Job: join a TIG torch's mounting block to the shock sensor on a robot's hand, at a fixed slant.

The sensor ends in a shoulder with a stub 16 mm in diameter and 24 long. The stub has a flat 7 mm from its axis, on the side facing the torch. From that shoulder, the block's seat crosses the stub's axis at 71 mm and lies at 40° to it. Measured along the slope from that crossing, with plus away from the sensor, the block has M5 screws at −11 and +1 mm, which reach 7 mm past its face, and two 4 mm dowel holes at −5, 9 mm either side of the middle.

Torch, hoses and hard moves load it with about 50 N, 100 mm from the seat. The torch comes off for service and must return to the same place. Spatter and heat; 1,500 pieces a year.

Returning to the same place means that stub, flat and dowels must do the locating, not the fitter. The stem is turned from free-cutting steel and zinc-plated. Its slanted seat is milled on an angle plate.

A 16 mm socket, 26 mm deep, takes the 24 mm stub, so the shoulder seats before the stub touches the bottom. Two M5 set screws, 7 and 17 mm from the end, press on the flat and fix the angle. The outside is 28 mm: this leaves a 6 mm wall, over seven turns of M5 thread, and gives the seat room for dowels 18 mm apart.

In the 40° face are two blind M5 threads and two 4 mm dowel seats. The pointed end is cut square at 83 mm, which removes the thin tip.

The model, in build123d:

```python
"""Torch stem. z runs along the stub's axis, away from the sensor, whose shoulder is at z = 95; y points to the side of the stub's flat."""

import math
from typing import NamedTuple
from build123d import *

Y = Vector(0, 1, 0)
Z = Vector(0, 0, 1)
ORIGIN = (0, 0, 0)
METRIC = {3: (0.5, 3.4, 5.5, 2.5, 6.5), 4: (0.7, 4.5, 7, 3, 8), 5: (0.8, 5.5, 8.5, 4, 10), 6: (1, 6.6, 10, 5, 11),
          8: (1.25, 9, 13, 6, 15), 10: (1.5, 11, 16, 8, 18), 12: (1.75, 13.5, 18, 10, 20), 16: (2, 18, 24, 14, 34)}
WASHERS = {4: (4.3, 9, 0.8), 5: (5.3, 10, 1), 6: (6.4, 12, 1.6), 8: (8.4, 16, 1.6)}  # ISO 7089: bore, outside, thickness


class Bolts(NamedTuple):
    """Like screws: thread, length, clamped thickness, the way to the driver, the seats of the heads, whether these lie on washers, and a fine pitch."""
    size: int
    length: float
    grip: float
    way: Vector
    points: list
    washers: bool = False
    fine: float = 0

    def moved(self, place):
        return self._replace(way=aim(place, self.way), points=[spot(place, p) for p in self.points])

    def within(self, place):
        return self.moved(place.inverse())

    @property
    def pitch(self):
        return self.fine or METRIC[self.size][0]

    @property
    def thread_depth(self):
        return self.length - self.grip + 2 * self.pitch

    @property
    def counterbore(self):
        return WASHERS[self.size][1] + 1 if self.washers else METRIC[self.size][4]

    @property
    def seats(self):
        """The same pattern under the washers, if it has any."""
        t = WASHERS[self.size][2] if self.washers else 0
        return self._replace(grip=self.grip - t, points=[Vector(p) - self.way * t for p in self.points])

    @property
    def mouths(self):
        return [Vector(p) - self.way * self.grip for p in self.points]


class Bore(NamedTuple):
    """A stepped bore: the middle of its mouth, the way out, and (diameter, depth) of each step."""
    at: tuple
    way: Vector
    steps: list


def spot(place, point):
    return (place * Pos(*point)).position


def aim(place, way):
    return spot(place, way) - place.position


def side(y):
    return Plane.XZ.offset(-y)


def front(x):
    return Plane.YZ.offset(x)


def axial(at, way):
    return Plane(Vector(at), z_dir=way)


def box(u0, u1, v0, v1, radius=0):
    return [(u0, v0, radius), (u1, v0, radius), (u1, v1, radius), (u0, v1, radius)]


def dowels(size, way, mouths):
    """Dowels, twice as long as thick, that stand half out of the face that they are pressed into."""
    return Bolts(size, 2 * size, size, way, [Vector(p) + way * size for p in mouths])


def dowel_seats(pins, through=0):
    return [Bore(p, pins.way, [(pins.size, through or pins.grip + 0.5)]) for p in pins.mouths]


DRAFT = 1.5
LEAD_IN = 0.5
SENSOR_AT, SENSOR_STUB = Location(front(0)) * Pos(0, 124), 16
STEM_D, STEM_FROM, STEM_TO, STEM_SOCKET, TORCH_ANGLE = 28, 95, 166, 26, 40
STEM_SCREWS = Bolts(5, 8, 1, Y, [(0, SENSOR_STUB / 2 + 7, z) for z in (102, 112)])
TORCH_MOUNT = SENSOR_AT * Pos(0, 0, STEM_TO) * Rot(TORCH_ANGLE, 0, 0)  # z runs down the torch, y from the stem toward it
INSULATOR_SCREWS = Bolts(5, 16, 9, Y, [(0, 9, z) for z in (-11, 1)], washers=True)
STEM_DOWELS = dowels(4, Y, [(x, 0, -5) for x in (-9, 9)])


def corners(points):
    """Each corner (u, v, radius) as the place where its round starts, its middle and its end. A negative radius is a chamfer."""
    out = []
    for before, here, after in zip([points[-1], *points], points, [*points[1:], points[0]]):
        at, radius = Vector(*here[:2]), here[2] if len(here) > 2 else 0
        a, b = (Vector(*before[:2]) - at).normalized(), (Vector(*after[:2]) - at).normalized()
        half = math.acos(max(-1, min(1, a.dot(b)))) / 2
        back = radius / math.tan(half) if radius > 0 else -radius
        middle = at + (a + b).normalized() * (radius / math.sin(half) - radius) if radius > 0 else None
        out.append((at + a * back, middle, at + b * back))
    return out


def anticlockwise(points):
    area = sum(a[0] * b[1] - b[0] * a[1] for a, b in zip(points, [*points[1:], points[0]]))
    return list(points) if area > 0 else list(points)[::-1]


def sketch(points, plane=Plane.XY):
    """A face with straight sides and rounded or chamfered corners."""
    turns, edges = corners(anticlockwise(points)), []
    for (start, middle, end), (following, _, _) in zip(turns, [*turns[1:], turns[0]]):
        if middle is not None:
            edges.append(Edge.make_three_point_arc(start, middle, end))
        elif (end - start).length > 1e-6:
            edges.append(Edge.make_line(start, end))
        if (following - end).length > 1e-6:
            edges.append(Edge.make_line(end, following))
    return Face(Wire(edges)).moved(Location(plane))


def slope(length, angle=DRAFT):
    return abs(length) * math.tan(math.radians(angle))


def turned(profile, at=ORIGIN, way=Z, mode=Mode.ADD):
    """Revolves (radius, height) corners about an axis."""
    across = axial(at, way).x_dir
    revolve(sketch(profile, Plane(Vector(at), across, across.cross(way))), Axis(Vector(at), way), mode=mode)


def faced(plane, points=box(-900, 900, -900, 900), depth=12):
    """Takes the machining stock off, in front of the plane, or behind it for a negative depth."""
    extrude(sketch(points, plane), depth, mode=Mode.SUBTRACT)


def holes(profile, points, way):
    cutter = Solid.revolve(sketch(profile, Plane.XZ), 360, Axis.Z)
    add([cutter.moved(Location(axial(p, way))) for p in points], mode=Mode.SUBTRACT)


def bored(bore):
    """Cuts a stepped bore, with a lead-in at each step."""
    profile, mouth = [(0, 0)], 0
    for d, depth in bore.steps:
        profile += [(d / 2 + LEAD_IN, -mouth), (d / 2, -mouth - LEAD_IN), (d / 2, -depth)]
        mouth = depth
    holes([*profile, (0, -mouth)], [bore.at], bore.way)


def tapped(bolts, through=0):
    """Cuts the screws' tapped holes: blind, with the drill's run-out and point, or through a wall."""
    r, core, deep = bolts.size / 2, (bolts.size - bolts.pitch) / 2, bolts.thread_depth
    drilled = deep + 2 * bolts.pitch
    end = [(r, -through), (0, -through)] if through else [(r, -deep), (core, -deep), (core, -drilled), (0, -drilled - slope(core, 20))]
    holes([(0, 0), (r, 0), *end], bolts.mouths, bolts.way)


def reamed(*sets):
    for bores in sets:
        for bore in bores:
            bored(bore)


STEM_PROFILE = [(SENSOR_STUB / 2, STEM_FROM, -LEAD_IN), (STEM_D / 2, STEM_FROM, -1), (STEM_D / 2, STEM_TO + 12), (0, STEM_TO + 12),
                (0, STEM_FROM + STEM_SOCKET), (SENSOR_STUB / 2, STEM_FROM + STEM_SOCKET)]
STEM_FACE = SENSOR_AT.inverse() * TORCH_MOUNT

with BuildPart() as stem:
    turned(STEM_PROFILE)
    faced(Plane(STEM_FACE * Location(side(0))), depth=-30)
    tapped(STEM_SCREWS, through=7)
    tapped(INSULATOR_SCREWS.moved(STEM_FACE))
    reamed(dowel_seats(STEM_DOWELS.moved(STEM_FACE)))

result = stem.part
```
